An armrest hangs on a steel disc, 85 mm in diameter and 8 mm thick, that stands upright at its pivot. Two struts rise forward from the disc's rim to a level plate under the pad; you have the upper, shorter one. Datum is the disc's centre.

The strut's axis lies in the disc's middle plane. It passes through a point 18 mm ahead and 28 mm up, and meets the plate's underside 112 mm ahead and 114 mm up. The plate is 30 mm wide. Both ends are permanent joints. The other strut meets the plate 80 mm further forward.

An elbow can press down with 300 N at the pad's front tip, 318 mm ahead of the datum. It is in plain view, out of doors. 20 a year.

Suppose this strut had to carry the elbow alone. It leaves the disc's rim about 25 mm ahead of the pivot, so the lever is 293 mm and the bending 300 × 0.293 = 88 N m. Round tube of 16 mm with a 3 mm wall has a section modulus of 341 mm³, which gives 258 MPa. S355 stands that, and in use the second strut shares the load.

Tube needs only a saw and a grinder. Sixteen millimetres leaves 7 mm of plate on each side for the weld, and stands 4 mm proud of the disc on both faces, so the weld there has a ledge to run along. The 10 mm bore is wider than the disc, so the weld must also bridge a slot of up to 1 mm beside each face. The 3 mm wall is easy to weld without burning through.

The lower end is ground hollow to the radius of the disc's rim, 42.5 mm, so it sits on the rim from edge to edge. A square end touches the round rim only at the lower edge and stands 3.3 mm off at the upper edge, where the elbow's load pulls, and that is too wide a gap for a sound weld. The upper end is mitred at 47.5° from square, the strut's lean from vertical, so it lies flat under the plate. The length along the axis is 118 mm.

The model, in CadQuery:

```python
"""Short arm strut. The origin is the point on its axis 18 ahead of the disc's centre and 28 above it; z runs up the axis to the plate, and x points forward and down."""

import math
import cadquery as cq

ARM_DISC = (85, 8)
ARM_STRUTS = (((-18, 28), -112), ((-34, -8), -192))
ARM_RISE = 114
STRUT = (16, 3)


def slope(rise, run):
    return math.degrees(math.atan2(rise, run))


def arm_strut_ends(k):
    """Where the strut leaves the disc and meets the plate along its own axis, and how far the plate leans from square."""
    (y, z), end = ARM_STRUTS[k]
    length, along = math.hypot(end - y, ARM_RISE - z), cq.Vector(end - y, ARM_RISE - z).normalized()
    middle, off = -cq.Vector(y, z).dot(along), abs(cq.Vector(y, z).cross(along).z)
    return middle + math.sqrt((ARM_DISC[0] / 2) ** 2 - max(off - STRUT[0] / 2, 0) ** 2), length, slope(y - end, ARM_RISE - z)


k = 0

(y, z), _ = ARM_STRUTS[k]
start, end, lean = arm_strut_ends(k)

# the hollow that sits on the disc's rim
disc = (
    cq.Workplane("XZ", origin=(y, 0, -z))
    .circle(ARM_DISC[0] / 2)
    .extrude(STRUT[0], both=True)
    .rotate((0, 0, 0), (0, 1, 0), -lean)
)
plate = (
    cq.Workplane("XY")
    .rect(5 * STRUT[0], 2 * STRUT[0])
    .extrude(40)
    .rotate((0, 0, 0), (0, 1, 0), -lean)
    .translate((0, 0, end))
)
strut = (
    cq.Workplane("XY", origin=(0, 0, start - 4))
    .circle(STRUT[0] / 2)
    .circle(STRUT[0] / 2 - STRUT[1])
    .extrude(end + 20 - (start - 4))
    .cut(disc)
    .cut(plate)
)

result = strut
```
